This is the outer link of a picking arm with upright joints. It hangs from the elbow's gear and carries the wrist's motor and gear. We build 20 a year.

The elbow's axis is x = 0, the wrist's x = 170.

- Elbow gear, above: output face 40 mm across, facing down, with a 12 x 3 mm pilot and six M3 threads on a 26 mm circle. Its housing is 55 mm across. The upper arm ends in a boss 70 mm across round the elbow's axis; its underside is 26 mm above the output face and must clear everything by 2 mm. The rest of the upper arm is at least 45 mm above that face.
- Wrist motor, on top: 42.3 mm square with 2.5 mm chamfers at its corners, 30 mm tall with its encoder, which stands up through the lid, 22 x 2 pilot, M3 on a 31 mm square, shaft 16 long.
- Wrist gear, underneath: 55 mm across, 22 x 2 pilot, four M3 on a 49 mm circle. It grips the shaft within its first 12 mm.
- A 2 mm lid: M2.5 screws at x = 45, 110 and 170, y = ±32.
- The gripper's lead goes down through a 16 mm grommet between the joints.

Loads: 200 N vertically at the wrist, 4 N m about the elbow.

Both gears need true, parallel seats 170 mm apart, so the link is milled from one block of 6061-T6 in two set-ups.

It is a tub with a 5 mm floor. Two 2 mm pilots meet in the wrist's bore, so the floor must exceed 4 mm; at 5 mm, 11 mm of the motor's shaft still reaches into the gear. The elbow's output sits on the same floor, with its M3 screws coming up from below.

Height follows from the elbow: 5 mm of floor plus 26 mm to the upper arm, less the 2 mm lid and 2 mm clearance, gives 27 mm.

Inside, the tub is 58 mm wide, 1.5 mm clear of the gear housing all round. The 6 mm walls centre the lid's M2.5 threads at y = ±32. With 200 N at the wrist, the open section sees 200 x 150 / 2,075 = 14 MPa at the edge of the elbow's output. The lead's hole is at x = 110, between the gear and the motor.

CAD program (CadQuery, mm):

```python
"""Forearm. The elbow's axis is x = y = 0; z = 0 lies 395 below the link's underside, at the deck of the platform that carries the arm."""

import cadquery as cq

PITCH = {2.5: 0.45, 3: 0.5, 4: 0.7, 5: 0.8, 6: 1, 8: 1.25, 10: 1.5}
CLEARANCE = {2.5: 2.9, 3: 3.4, 4: 4.5, 5: 5.5, 6: 6.6, 8: 9, 10: 11}
SUNK_HEAD = 2.24  # times the thread
LEAD_IN = 0.5

LENGTH = 170
UNDER = 395  # height of its underside above the deck
LID_SCREWS = (45, 110, 170)
LID_SCREW_D, LID_SCREW_L = 2.5, 8
FLOOR_HOLES = (110,)

NEMA_17_PITCH, NEMA_17_PILOT = 31, 22
LINK_W, LINK_H, LID_T = 70, 27, 2
LINK_WALL = 6
LINK_FLOOR = 5
LINK_LEAD_D = 16
GEAR_HOLES = 49
GEAR_OUTPUT_HOLES = 26
GEAR_PILOT = 12

inside = LINK_W - 2 * LINK_WALL
floor = UNDER + LINK_FLOOR

root = cq.Workplane("XY", origin=(0, 0, floor))
tip = cq.Workplane("XY", origin=(LENGTH, 0, floor))
# The seat of the gear at the link's tip; z points down.
joint = cq.Workplane(cq.Plane(origin=(LENGTH, 0, UNDER), xDir=(1, 0, 0), normal=(0, 0, -1)))
lid = cq.Workplane("XY", origin=(0, 0, UNDER + LINK_H + LID_T))

# A tub, round at both ends
arm = (
    cq.Workplane("XY", origin=(LENGTH / 2, 0, UNDER))
    .slot2D(LENGTH + LINK_W, LINK_W)
    .extrude(LINK_H)
)
pocket = (
    cq.Workplane("XY", origin=(LENGTH / 2, 0, floor))
    .slot2D(LENGTH + inside, inside)
    .extrude(LINK_H)
)
arm = arm.cut(pocket)

# Root: fitted bore with a lead-in, holes for leads, and screws up into the output of the gear that turns the link
arm = (
    arm.copyWorkplane(root)
    .pushPoints([(0, 0)])
    .cskHole(GEAR_PILOT, GEAR_PILOT + 2 * LEAD_IN, 90)
    .copyWorkplane(root)
    .pushPoints([(x, 0) for x in FLOOR_HOLES])
    .hole(LINK_LEAD_D)
    .copyWorkplane(root)
    .polarArray(GEAR_OUTPUT_HOLES / 2, 0, 360, 6)
    .hole(CLEARANCE[3])
)

# Tip: the motor stands on the floor, and the gear hangs under it in the same bore
arm = (
    arm.copyWorkplane(joint)
    .pushPoints([(0, 0)])
    .cskHole(NEMA_17_PILOT, NEMA_17_PILOT + 2 * LEAD_IN, 90)
    .copyWorkplane(joint)
    .rarray(NEMA_17_PITCH, NEMA_17_PITCH, 2, 2)
    .cskHole(CLEARANCE[3], SUNK_HEAD * 3, 90)
    .copyWorkplane(tip)
    .polarArray(GEAR_HOLES / 2, 0, 360, 4)
    .hole(CLEARANCE[3])
)

# Threads for the lid's screws at their major diameter, two pitches past the tips, with the tap drill's hole running on below them
thread_depth = LID_SCREW_L + 2 * PITCH[LID_SCREW_D]
lid_y = (LINK_W - LINK_WALL) / 2
arm = (
    arm.copyWorkplane(lid)
    .pushPoints([(x, y) for x in LID_SCREWS for y in (-lid_y, lid_y)])
    .cboreHole(
        LID_SCREW_D - PITCH[LID_SCREW_D],
        LID_SCREW_D,
        thread_depth,
        thread_depth + 2 * PITCH[LID_SCREW_D],
    )
)

result = arm
```
